- Lever by which a pushrod turns a drone's soft wooden aileron.
- Datum: the hinge line; x aft, depth down from it.
- Pushrod pivot: x 0, depth 30. Its shoulder screw has an M3 thread 4 mm long and enters from the side.
- Slot in the aileron: 3.2 mm wide with round ends, x 7 to 24, floor at depth 4.8.
- The aileron's underside lies at depth 10.4 at x 7 and 9.6 at x 29.
- A 3 mm plate is bonded under the aileron from x 8 to 34. Its own slot, 3.2 mm wide, is open at the front and lets the horn through as far as x 30.
- Load: up to 67 N along the pushrod, fore and aft, over 20 degrees of travel each way.
- Open air, rain.
- Needed: 240 a year.

The screw needs a thread in the horn itself, since its 4 mm are too short for a lock nut behind the horn. That rules out thin sheet and soft plastic. I cut the horn by laser from 3.04 mm aluminium 6061-T6, which gives six turns of M3 and slips into the 3.2 mm slot with glue on both sides.

The eye is 8 mm across, straight below the hinge, so both directions of travel feel alike. From there the arm slants aft to the slot. A 13.8 mm tab enters the wood and stops at depth 4.9, just short of the slot's floor. Behind it a heel runs on to x 29 and bears on the underside, so the pushrod's push does not rock the tab in soft wood. A pull lifts the heel instead, and the glue in both slots has to hold the horn, so tab and heel are roughened before bonding.

The arm is most stressed where its rear edge meets the heel, and is some 8.4 mm across there. With the aileron fully up, the pushrod pushes hardest and its line passes 17 mm from the middle of that section: 67 x 17 / (3.04 x 8.4² / 6) = 32 MPa, far below the 276 at which the metal yields.

CAD program (FreeCAD, mm):

```python
"""Aileron horn. Origin on the hinge line; x aft, y down (the brief's depth), z through the thickness."""

import math
import FreeCAD as App
import Part
from FreeCAD import Vector

UP, DOWN = 1, -1
SKIN = 1
WING = {UP: ((0, 0), (0, 0.045), (0.12, 0.098), (0.42, 0.0986), (0.72, 0.0476)),
        DOWN: ((0, 0), (0, 0.026), (0.06, 0.033), (0.2, 0.0296), (0.3, 0.0259)), "edge": SKIN}
AILERON = {"foil": WING, "chord": 42}
HORN_R, HORN_T, HORN_SLOT, HORN_SLOT_W, HORN_ROOF = 30, 3.04, (7, 24), 3.2, 4.8  # slot: from, to behind the hinge; its floor under the hinge
HORN_FOOT = 29


def run_height(foil, side, ahead):
    """z of the straight run, so far ahead of the trailing edge."""
    u, h = foil[side][-1]
    slope = h / (1 - u)
    return side * (foil["edge"] + slope * ahead)


def hinge_point(c):
    return Vector(-c["chord"], 0, run_height(c["foil"], UP, c["chord"]))


def eye_point(angle):
    a = math.radians(angle)
    return Vector(4 * math.cos(a), HORN_R + 4 * math.sin(a), 0)


c = AILERON

below = lambda x: hinge_point(c).z - run_height(c["foil"], DOWN, c["chord"] - x)
tab, foot = (HORN_SLOT[0] + HORN_SLOT_W / 2, HORN_SLOT[1] - HORN_SLOT_W / 2), HORN_FOOT

eye = Part.Arc(eye_point(55), eye_point(130), eye_point(205)).toShape()
outline = Part.makePolygon([
    eye_point(205),
    Vector(tab[0] - 1.5, below(tab[0] - 1.5), 0),
    Vector(tab[0], below(tab[0]), 0),
    Vector(tab[0], HORN_ROOF + 0.1, 0),
    Vector(tab[1], HORN_ROOF + 0.1, 0),
    Vector(tab[1], below(tab[1]), 0),
    Vector(foot, below(foot), 0),
    Vector(foot, below(foot) + 2, 0),
    Vector(tab[0] + 4, below(foot) + 8, 0),
    eye_point(55),
])
part = Part.Face(Part.Wire([eye] + outline.Edges)).extrude(Vector(0, 0, HORN_T))
part = part.cut(Part.makeCylinder(1.5, HORN_T + 2, Vector(0, HORN_R, -1)))  # M3 for the shoulder screw

result = part
Part.show(result)
```
